Please draw the small shaft that pushes slack wire off a winding spool. It carries two urethane rollers and a brass pinion, and turns at about 100 rpm for a few seconds at a time.

From the lower end of the lower bearing:
- lower bearing, 0 to 3 mm
- rollers, 8.6 to 18.4, bores 3.9 mm
- pinion, 18.4 to 26.2, bore 3.97 mm
- upper bearing, 26.8 to 29.8

Both bearings are 3 x 7 x 3 mm. Their inner rings are 4.3 mm across, and their outer rings start at 4.7 mm. The housing between them is printed and varies in height, so the shaft needs 0.4 mm of end play. Sprung idlers press on the rollers with 6 N in all. Rollers and pinion go on from the upper end and must not turn on the shaft. Dry and indoors, 200 a year.

The load is tiny: 6 N near the middle of a 27 mm span gives about 40 N mm, or 6 MPa in a 4 mm shaft. Fits and shoulders settle the shape. I turn it from 303 stainless, 29.8 mm long.

The journals are 2.98 mm, an easy fit in the bearings. Between them the seat for rollers and pinion is 4 mm. It is knurled to grip their slightly smaller bores.

A 5 mm collar ends at 8.6 mm and sets the rollers' height. It would rub on the lower bearing's outer ring, so the shaft steps down to 4 mm for the last 0.6 mm and touches only the inner ring.

At the top the 4 mm part stops at 26.4 mm, which leaves the 0.4 mm of end play below the bearing. Small chamfers on the journal ends help the bearings on.

The model, in build123d:

```python
"""Feeder shaft, upright along z. The lower end of the lower bearing is at z = 4, so each z here is the brief's height plus 4 mm."""

from build123d import *

SHAFT_D = 4
TRACK_Z = (15, 20)
ROLLER_H = 4.8
BEARINGS = {"686": (6, 13, 5, 8.2), "684": (4, 9, 4, 5.6), "683": (3, 7, 3, 4.3)}  # bore, outside, width, inner ring
LOWER_T = 7
UPPER_Z = 30.8
END_PLAY = 0.4
EASY = 0.02


def turned(outline):
    """A solid of revolution about z, from its outline (radius, z)."""
    with BuildPart() as part:
        with BuildSketch(Plane.XZ) as section:
            Polygon(*outline, align=None)
        revolve(section.sketch, Axis.Z)
    return part.part


def feeder_shaft_profile():
    bore, _, width, _ = BEARINGS["683"]
    r, seat, collar = (bore - EASY) / 2, SHAFT_D / 2, TRACK_Z[0] - ROLLER_H / 2
    return [(r - 0.3, LOWER_T - width), (r, LOWER_T - width + 0.3), (r, LOWER_T), (seat, LOWER_T), (seat, LOWER_T + 0.6), (2.5, LOWER_T + 0.6), (2.5, collar), (seat, collar),
            (seat, UPPER_Z - END_PLAY - 0.2), (seat - 0.2, UPPER_Z - END_PLAY), (r, UPPER_Z - END_PLAY), (r, UPPER_Z + width - 0.3), (r - 0.3, UPPER_Z + width)]


# Knurled under the rollers and the pinion; the knurl is left smooth here
profile = feeder_shaft_profile()

result = turned([(0, profile[0][1]), *profile, (0, profile[-1][1])])
```
